Two of these, side by side, carry a gas torch ahead of a lift's slider. Datum: the slider's lower dowel; x forward, z up, in mm.
- Slider: dowels at (0, 0) and (-3.1, 17.7), M5 bolt at (-1.6, 8.9).
- Torch clamp: dowels at (43.8, -21.7) and (43.8, -9.7), M5 bolt at (51.8, -15.7).
- Both seats lie in one plane. Dowels are 4 mm, stand 4 mm proud, and their spacing may be 0.1 off.
- At the lowest travel a fixed heat shield's top edge reaches z = -12.4 between x = 25 and 28.
- The clamp's body begins at x = 62.7, and the fillet between it and the seat at x = 58.5; a water block's top lies at z = -27.7.
- The links slide past the lift's fixed cover. Its face is parallel to the line through the slider's dowels, 11.5 mm behind it.
- Load on each: 12 N down at x = 89, and 10 N forward at 258 above the datum.
- The torch mustn't tilt when refitted. Heat and spray; 12 a year.

The link has to step over the shield and set the torch's angle. A straight bar between the two seats would hit the shield's edge at the lowest travel. So the lower edge runs level at z = -8 and then drops behind the clamp, which leaves 4 mm above the shield.

It is laser-cut from 5 mm aluminium, a little thicker than the dowels stand proud. The holes are milled in one set-up, because their positions set the angle.

At each end the lower dowel has a close round hole of 4.02 mm. The upper one has a slot 5 mm long and 4.02 mm wide, pointing at the lower. It accepts almost 0.5 mm of spacing error either way, yet still stops the link from turning. Bolts clamp the joint through 5.5 mm holes.

The front leg is 20 mm wide. Hose pull and weight give about 3.2 N m there, some 14 MPa beside the bolt hole.

The model, in build123d:

```python
"""Torch link, drawn flat: x forward, y up.

The origin is the whole machine's; the slider's lower dowel lies at (209.25, 187.73).
"""

from build123d import *

CLEAR = {3: 3.4, 4: 4.5, 5: 5.5, 6: 6.6}
DOWEL_FIT = 4.02
DOWEL_SLOT_L = 5
LEAN = 10
LIFT = Pos(153, 0, 190) * Rot(0, -LEAN, 0)
SLIDER_Z = 3
SLIDER_DOWN = 21
TONGUE_TO = 62
TONGUE_FROM = -SLIDER_DOWN
TONGUE_UP = 9
TONGUE_BOLT, TONGUE_DOWELS = (55, -6), [(55, -15), (55, 3)]
SLIDER = LIFT * Pos(0, 0, SLIDER_Z)


def side_view(place):
    return place.position.X, place.position.Z


TORCH_X = 298
CLAMP_Z = 160
CLAMP_H = 24
TAIL_TO = -51
CLAMP_SCREW_ZS = (6, 18)
TAIL_BOLT, TAIL_DOWELS = (-37, CLAMP_H / 2), [(-45, z) for z in CLAMP_SCREW_ZS]
LINK_T = 5
LINK_BACK = 48
LINK_FRONT = -31
LINK_TOP = 192
LINK_BOLTS, LINK_DOWELS = ([side_view(SLIDER * Pos(x, 0, z)) for x, z in tongue] + [(TORCH_X + x, CLAMP_Z + z) for x, z in tail]
                           for tongue, tail in (([TONGUE_BOLT], [TAIL_BOLT]), (TONGUE_DOWELS, TAIL_DOWELS)))
LINK_DOWEL_HOLES = LINK_DOWELS[::2]  # at each end the lower dowel locates the link; the upper one clocks it, in a slot that points at the lower
LINK_SLOTS = [Pos(point) * Rot(0, 0, 90 + lean) for point, lean in zip(LINK_DOWELS[1::2], (LEAN, 0))]


def outline(points, plane=Plane.XY, radius=0):
    with BuildSketch(plane) as sketch:
        with BuildLine():
            Polyline(*points, close=True)
        make_face()
        if radius:
            fillet(sketch.vertices(), radius)
    return sketch.sketch


rear = [side_view(SLIDER * Pos(x, 0, z)) for x, z in ((TONGUE_TO, TONGUE_UP + 1), (LINK_BACK, TONGUE_UP + 1), (LINK_BACK, TONGUE_FROM - 1))]
back, front, foot = TORCH_X + TAIL_TO, TORCH_X + LINK_FRONT, CLAMP_Z + 0.5
with BuildPart() as link:
    extrude(outline([*rear, (back, rear[-1][1]), (back, foot), (front, foot), (front, LINK_TOP)], radius=4), LINK_T / 2, both=True)
    for points, d in ((LINK_BOLTS, CLEAR[5]), (LINK_DOWEL_HOLES, DOWEL_FIT)):
        with Locations(*points):
            Hole(d / 2)
    with BuildSketch():
        with Locations(*LINK_SLOTS):
            SlotOverall(DOWEL_SLOT_L, DOWEL_FIT)
    extrude(amount=LINK_T / 2, both=True, mode=Mode.SUBTRACT)

result = link.part
```
